- Job: hold up one upper corner of an indoor robot's removable rear panel.
- Datum: the axis of an upright peg, at the level where the panel's hook rests.
- Chassis post: 30 mm square steel tube, centred on the peg sideways, its rear face 23 mm in front of the peg.
- Peg: the 8.5 mm head of an M5 cap screw, standing above the datum level.
- Hook: a flat plate that drops over the peg and rests at datum level. It turns upward behind the peg, and its bend begins 19.5 mm from the peg's axis.
- The hook leaves 0.45 mm round the peg, and three other pegs on the chassis must fit at the same time.
- Load: 150 N downward at the peg, if someone leans on the panel.
- Indoors, in a painted chassis.
- 120 a year.

The peg stands 23 mm off the post, so this is a short cantilever. I cut it from 6 mm S235 plate by laser and weld it to the post, which is also mild steel.

It is 30 mm wide, to match the tube, and 38 mm long. That carries it 15 mm past the peg and ends it 4.5 mm short of the hook's bend. At the weld, 150 N x 23 mm over a section modulus of 180 mm³ gives 19 MPa. The 6 mm thickness also gives the M5 peg more than one diameter of thread without a nut.

Welding can pull the lug by more than the 0.45 mm that the hook allows. The hole is therefore drilled and tapped in the welded chassis. The corners have a 3 mm radius.

The model, in OpenSCAD:

```openscad
// Panel lug. Welded to a rear post; the peg that the rear panel hangs on stands at its origin.

$fn = 96;

HALF_LENGTH = 392;
THICK = 6;
TUBE = 30;
TOP_SCREW_IN = 24;
REAR_POST_X = 330;
PANEL_LUG_L = 38;

post = REAR_POST_X + TUBE / 2 - HALF_LENGTH + TOP_SCREW_IN;

module rounded_rectangle(size, r) {
    offset(r = r) offset(delta = -r) square(size, center = true);
}

translate([0, 0, -THICK])
    linear_extrude(height = THICK)
        difference() {
            translate([post + PANEL_LUG_L / 2, 0])
                rounded_rectangle([PANEL_LUG_L, TUBE], 3);
            circle(r = 5 / 2);
        }
```
